- Upper finger of a robot arm's gripper, swung by a servo against a fixed lower finger.
- Datum: servo axis, midway between its discs, with the fingers parallel and pointing ahead. Left and right are as seen from in front of the arm.
- Discs: faces 18.3 to each side, 19.2 mm across, four M3 on a 14 circle. The right one can float out by 0.4; the left one drives, and its centre screw stands 0.9 proud.
- Servo case, 32 wide: it reaches 10.1 above the axis and 12.35 ahead, with corners 14.5 away. The finger turns past it from 12° closed to 100° open.
- The servo's holder rises on the right to 5.4 below the axis at 12.5 behind it, and slopes to 18.3 below at 13.8 ahead. Behind the servo, from 12.5 back, it stands up to 9.6 above the axis.
- The servo's plug stands out to 21.2 on the right, from 12.35 below the axis and up to 9.2 ahead.
- Lower finger: gripping face 28.1 below the axis, from 71 to 81 ahead. The tips must meet before 12° of closing.
- Pinch: 39 N, 75 ahead.
- Soft pads may be tied on.
- 1,000 a year, used indoors.

A fork straddles the servo and runs into one tapering finger. I print it in PLA, lying on the flat of its back, so that the gripping steps come out on top. From 59 mm ahead on, the tip hangs clear of the bed, by up to about 8 mm, and needs support.

The fork is 37.0 mm wide inside, and the screws draw the floating disc out to its cheek. The cheeks are rounded to 9.7 mm about the axis, which clears the sloping holder below them.

The finger reaches 81.9 mm ahead. Its face steps down from 8.1 to 12.2 mm below the axis, so the tips touch first, after about 11° of closing.

Two hollows, open through the pad holes, save weight. Near the root the pinch bends the finger by 39 × 0.053 = 2.1 N m. The skins there lie about 13 mm apart and carry some 160 N. Beside the pad holes the 1.4 mm back skin sees about 7 MPa, which PLA carries easily along its layers. The holes are 2 mm wide, along the back and one flank.

The model, in FreeCAD:

```python
"""Moving jaw. Origin on the servo axis, midway between the discs; -x is ahead, +y left, +z up. The result is turned tip up by 5.8 degrees from the pose with parallel fingers, so that its back is level."""

import math
import FreeCAD as App
import Part
from FreeCAD import Vector

THROUGH = 60  # length of a cut that runs out of its piece
HORN_FACE = 18.3
HORN_D = 19.2
HORN_CIRCLE = 14
M3_HOLE, M3_SINK, M3_FLOOR = 3.2, 5.9, 3.2  # the screws take the horns' whole thread, and end short of the case
FIT = 0.2
LEAD_IN = 0.5
STOP_PLAY = 0.1  # at a face that a part is pushed up to
FORK_PLAY = 0.4  # a fork is so much wider than the horns; the idler floats on its boss, and its screws draw it out to the cheek
FORK_GAP, IDLER_FACE = 2 * HORN_FACE + FORK_PLAY, HORN_FACE + FORK_PLAY
FORK_R = 11.7
EDGE_R = 4
GROOVE = 5.4, 3.8, 1.1  # lets the horn screw pass: width, width at its floor, depth
LAND_WIDTH, LAND_HEIGHT, LAND_END = 14, 1.2, 14  # seat that centres the horn
CORE_BEVEL = 3
YOKE_R = 12
HAND_HALF = 24
JAW_HUB_R, JAW_YOKE, JAW_TIP, JAW_TIP_R = 9.7, -21.8, -81.9, 5
JAW_BACK_R, JAW_CHEEK_R, JAW_KNOB_R, JAW_CREST_R, JAW_ROOT_R = 3, 1.3, 2.5, 1.5, 5
JAW_GAP = (JAW_HUB_R + 1, FORK_GAP / 2), (-13.2, FORK_GAP / 2), (-15.2, 15.7), (-20, 5)
JAW_LEAN, JAW_BACK_LENGTH = 5.8, 58.5
JAW_BROW = (-68, -0.8), (-76.5, -6.6)  # the arc from the knuckle down into the knob
JAW_KNOB = (JAW_TIP - 1, -7.4), (-76.8, -4.4), (-73, -7.4)  # its front, crest and rear foot
JAW_STEPS = (JAW_YOKE, -8.1), (-62, -10.1), (-72, -12.2)
JAW_CHEEK, JAW_ROOT = ((-7.7, HAND_HALF), (JAW_YOKE, 20)), 10.5
JAW_RELIEF, JAW_RELIEF_R = ((2.2, 2.8), (7.4, 0)), 1
JAW_CORES = ((-22, 8.8, -2.7, 8.3), (-39, 7.2, -2.7, 8.3)), ((-39.9, 7.1, -0.9, 8.3), (-57.5, 5.5, -0.9, 8.3))  # level with its back
PAD_HOLE, PAD_PITCH, PAD_DEPTH = 2, 9, 3  # holes for soft finger pads
JAW_SIDE_HOLES = ((-28, 1.5), (-55, -1.2), 4)
LEVEL_FORK = App.Placement(Vector(0, 0, 0), App.Rotation(Vector(-1, 0, 0), Vector(0, 0, 1), Vector(0, 1, 0)))
HORN_HOLES = [(x * HORN_CIRCLE / math.sqrt(8), y * HORN_CIRCLE / math.sqrt(8)) for x in (1, -1) for y in (1, -1)]


def both_sides(half):
    """A closed outline from its half at +y; a corner may carry a radius."""
    return [*half, *[(x, -y, *r) for x, y, *r in reversed(half) if y]]


def plan_face(corners):
    """A face in XY, rounded at the corners that carry a radius."""
    points = [Vector(corner[0], corner[1], 0) for corner in corners]
    count = len(points)
    rounds = []
    for k, p in enumerate(points):
        r = corners[k][2] if len(corners[k]) > 2 else 0
        if not r:
            rounds.append((p, p, p))
            continue
        u = (points[k - 1] - p).normalize()
        v = (points[(k + 1) % count] - p).normalize()
        half = u.getAngle(v) / 2
        middle = p + (u + v).normalize() * (r / math.sin(half) - r)
        rounds.append((p + u * (r / math.tan(half)), middle, p + v * (r / math.tan(half))))
    edges = []
    for k, (start, middle, end) in enumerate(rounds):
        if len(corners[k]) > 2:
            edges.append(Part.Arc(start, middle, end).toShape())
        edges.append(Part.LineSegment(end, rounds[(k + 1) % count][0]).toShape())
    return Part.Face(Part.Wire(edges))


def side_points(points):
    """Points of a side view, in XZ."""
    return [Vector(x, 0, z) for x, z in points]


def side_face(*points):
    """A polygon in XZ."""
    return Part.Face(Part.makePolygon(side_points([*points, points[0]])))


def both_ways(face, reach):
    """A face extruded by that vector to either side."""
    return face.translated(reach * -1).extrude(reach * 2)


def on_slope(edge, a, b):
    """Whether an edge ends on the plane that the side view shows as the line from a to b."""
    return all(abs((b[0] - a[0]) * (v.Z - a[1]) - (b[1] - a[1]) * (v.X - a[0])) < 0.01 for v in edge.Vertexes)


def stairs(steps, end):
    """The corners of a stepped gripping face: each step's start and level, and where the last ends."""
    ends = [x for x, _ in steps[1:]] + [end]
    return [corner for (x, level), to in zip(steps, ends) for corner in ((x, level), (to, level))]


def teardrop(d, point):
    """A hole that prints without support, its point at that angle."""
    def at(angle, r):
        return Vector(r * math.cos(math.radians(angle)), r * math.sin(math.radians(angle)), 0)

    start, end, tip = at(point + 45, d / 2), at(point - 45, d / 2), at(point, d / math.sqrt(2))
    arc = Part.Arc(start, at(point + 180, d / 2), end).toShape()
    return Part.Face(Part.Wire([arc, Part.makeLine(end, tip), Part.makeLine(tip, start)]))


def screw_hole(d, sink, floor, point):
    """A counterbored hole that runs up from the clamped face at z = 0."""
    bore = teardrop(sink, point).translated(Vector(0, 0, floor)).extrude(Vector(0, 0, THROUGH / 2))
    return Part.makeCylinder(d / 2, floor).fuse(bore)


def fork_lands(end=LAND_END):
    """Raised seats inside a fork, on which the horns' rims stop; x runs toward the link, and z toward the splined horn."""
    lands = []
    for z in (HORN_FACE - LAND_HEIGHT, -IDLER_FACE):
        land = Part.makeBox(end, LAND_WIDTH, LAND_HEIGHT, Vector(0, -LAND_WIDTH / 2, z))
        lands.append(land.cut(Part.makeCylinder(HORN_D / 2 + STOP_PLAY, LAND_HEIGHT, Vector(0, 0, z))))
    return lands


def fork_cuts(point, radius=FORK_R):
    """Screw holes, sliding grooves and lead-ins of both cheeks of a fork."""
    wide, narrow, deep = GROOVE
    hole = screw_hole(M3_HOLE, M3_SINK, M3_FLOOR, point)
    cuts = [hole.translated(Vector(x, y, HORN_FACE)) for x, y in HORN_HOLES]
    groove = [(-wide / 2, HORN_FACE), (wide / 2, HORN_FACE), (narrow / 2, HORN_FACE + deep), (-narrow / 2, HORN_FACE + deep)]
    groove = Part.makePolygon([Vector(wide / 2, y, z) for y, z in [*groove, groove[0]]])
    cuts.append(Part.Face(groove).extrude(Vector(-2 * radius, 0, 0)))
    lead_in = side_face((1.5 - radius, HORN_FACE), (-1.5 - radius, HORN_FACE), (-1.5 - radius, HORN_FACE + 2 * LEAD_IN))
    cuts.append(both_ways(lead_in, Vector(0, radius, 0)))
    mirrored = Part.makeCompound(cuts).mirror(Vector(0, 0, -FORK_PLAY / 2), Vector(0, 0, 1))
    return cuts + mirrored.Solids


def lofted_core(sections):
    """A core through bevelled rectangles that stand across x."""
    wires = []
    for x, half, floor, roof in sections:
        inner, low, high = half - CORE_BEVEL, floor + CORE_BEVEL, roof - CORE_BEVEL
        corners = [(inner, floor), (half, low), (half, high), (inner, roof), (-inner, roof), (-half, high), (-half, low), (-inner, floor)]
        wires.append(Part.makePolygon([Vector(x, y, z) for y, z in [*corners, corners[0]]]))
    return Part.makeLoft(wires, True, True)


def pad_holes(start, end, first, count):
    """Holes along a finger's back, given by two points of its side view."""
    start, end = side_points([start, end])
    along = (end - start).normalize()
    out = along.cross(Vector(0, 1, 0))
    return [Part.makeCylinder(PAD_HOLE / 2, 2 * PAD_DEPTH, start + along * (first + k * PAD_PITCH) - out * PAD_DEPTH, out) for k in range(count)]


def side_holes(row, plan):
    """Holes along a finger's flank at +y, whose plan ends with the flank's two corners."""
    first, last, count = row
    (x0, y0), (x1, y1) = plan[-2:]
    first, last = side_points([first, last])
    holes = []
    for k in range(count):
        p = first + (last - first) * (k / (count - 1))
        y = y0 + (y1 - y0) * (p.x - x0) / (x1 - x0) + LEAD_IN
        holes.append(Part.makeCylinder(PAD_HOLE / 2, PAD_DEPTH, Vector(p.x, y - PAD_DEPTH, p.z), Vector(0, 1, 0)))
    return holes


def jaw_flank():
    """The two ends of the moving finger's flank at +y: at the yoke, and where it runs into the round tip."""
    reach = JAW_YOKE - JAW_TIP - JAW_TIP_R
    lean = math.atan2(JAW_ROOT, reach) - math.asin(JAW_TIP_R / math.hypot(JAW_ROOT, reach))
    return (JAW_YOKE, JAW_ROOT), (JAW_TIP + JAW_TIP_R * (1 - math.sin(lean)), JAW_TIP_R * math.cos(lean))


def jaw_plan():
    """The moving finger seen from above, flaring into the yoke."""
    root, nose = jaw_flank()
    flare = JAW_ROOT + JAW_ROOT_R
    apex = root[0] - root[1] * (root[0] - nose[0]) / (root[1] - nose[1])  # where the flanks would meet
    return plan_face(both_sides([(JAW_YOKE + JAW_ROOT_R, flare), (JAW_YOKE, flare), (*root, JAW_ROOT_R), (apex, 0, JAW_TIP_R)]))


lean = math.radians(JAW_LEAN)
crown, knuckle = [(x * math.cos(lean) - JAW_HUB_R * math.sin(lean), x * math.sin(lean) + JAW_HUB_R * math.cos(lean)) for x in (0, -JAW_BACK_LENGTH)]
pad = JAW_STEPS[-1][1]
across, upward = Vector(0, HAND_HALF, 0), Vector(0, 0, THROUGH)
finger_plan = both_ways(jaw_plan(), upward)

# finger
brow = Part.Arc(*side_points([knuckle, *JAW_BROW])).toShape()
steps = stairs(JAW_STEPS, JAW_BROW[-1][0])[1:]
rest = Part.makePolygon(side_points([JAW_BROW[-1], *reversed(steps), (0, JAW_STEPS[0][1]), crown, knuckle]))
finger = both_ways(Part.Face(Part.Wire([brow, *rest.Edges])), across).common(finger_plan)
backs = [
    e for e in finger.Edges
    if e.CenterOfMass.x < JAW_YOKE + FIT
    and abs(e.CenterOfMass.y) > 1
    and e.CenterOfMass.z > JAW_STEPS[0][1] + FIT
    and e.Length > e.BoundBox.ZLength + FIT  # not upright
]
finger = finger.makeFillet(JAW_BACK_R, backs)

# knob
front, crest, foot = JAW_KNOB
beyond = 2 * crest[0] - front[0], 2 * crest[1] - front[1]
knob = both_ways(side_face(front, (front[0], pad), (beyond[0], pad), beyond), across).common(finger_plan)
knob = knob.makeFillet(JAW_KNOB_R, [e for e in knob.Edges if on_slope(e, front, crest) and e.CenterOfMass.x < beyond[0] - FIT])
above = 2 * crest[0] - foot[0], 2 * crest[1] - foot[1]
knob = knob.common(both_ways(side_face((front[0], pad), (foot[0], pad), foot, above, (front[0], above[1])), across))
knob = knob.makeFillet(JAW_CREST_R, [e for e in knob.Edges if on_slope(e, crest, foot) and e.CenterOfMass.z > foot[1] + FIT])

# fork
hub = Part.Arc(*side_points([crown, (JAW_HUB_R, 0), (0, -JAW_HUB_R)])).toShape()
rest = Part.makePolygon(side_points([(0, -JAW_HUB_R), (knuckle[0], -JAW_HUB_R), knuckle, crown]))
jaw = both_ways(Part.Face(Part.Wire([hub, *rest.Edges])), Vector(0, HAND_HALF + 1, 0))
plan = plan_face(both_sides([(JAW_HUB_R + 1, HAND_HALF), JAW_CHEEK[0], (*JAW_CHEEK[1], JAW_BACK_R)]))
jaw = jaw.common(both_ways(plan, upward))
jaw = jaw.makeFillet(JAW_CHEEK_R, [e for e in jaw.Edges if e.CenterOfMass.x < JAW_CHEEK[0][0] - 1 and abs(e.CenterOfMass.z) > EDGE_R])
jaw = jaw.fuse([finger, knob]).removeSplitter()

gap = plan_face(both_sides([*JAW_GAP[:-1], (*JAW_GAP[-1], YOKE_R)])).translated(Vector(0, -FORK_PLAY / 2, 0))
jaw = jaw.cut(both_ways(gap, upward))

# round the rear screws
relief = plan_face(both_sides([(FORK_R, FORK_R), (JAW_RELIEF[0][0], FORK_R), *[(x, y, JAW_RELIEF_R) for x, y in JAW_RELIEF]]))
relief = relief.rotated(Vector(0, 0, 0), Vector(1, 0, 0), 90)
jaw = jaw.cut([
    relief.translated(Vector(0, -IDLER_FACE - M3_FLOOR, 0)).extrude(Vector(0, -FORK_R, 0)),
    relief.translated(Vector(0, HORN_FACE + M3_FLOOR, 0)).extrude(Vector(0, FORK_R, 0)),
])

level = LEVEL_FORK.toMatrix()
jaw = jaw.fuse([land.transformed(level) for land in fork_lands(LAND_END - 2)])
cuts = fork_cuts(-90, JAW_HUB_R) + [both_ways(teardrop(M3_HOLE, -90), upward)]
jaw = jaw.cut([cut.transformed(level) for cut in cuts])
jaw = jaw.cut(pad_holes(knuckle, crown, 4, 4) + pad_holes(JAW_BROW[0], knuckle, 4, 1) + side_holes(JAW_SIDE_HOLES, jaw_flank()))
jaw = jaw.removeSplitter()

# turned tip up by JAW_LEAN, so that the flat of its back is level
levelled = jaw.rotated(Vector(0, 0, 0), Vector(0, 1, 0), JAW_LEAN)
levelled = levelled.cut([lofted_core(sections) for sections in JAW_CORES])

result = levelled
Part.show(result)
```
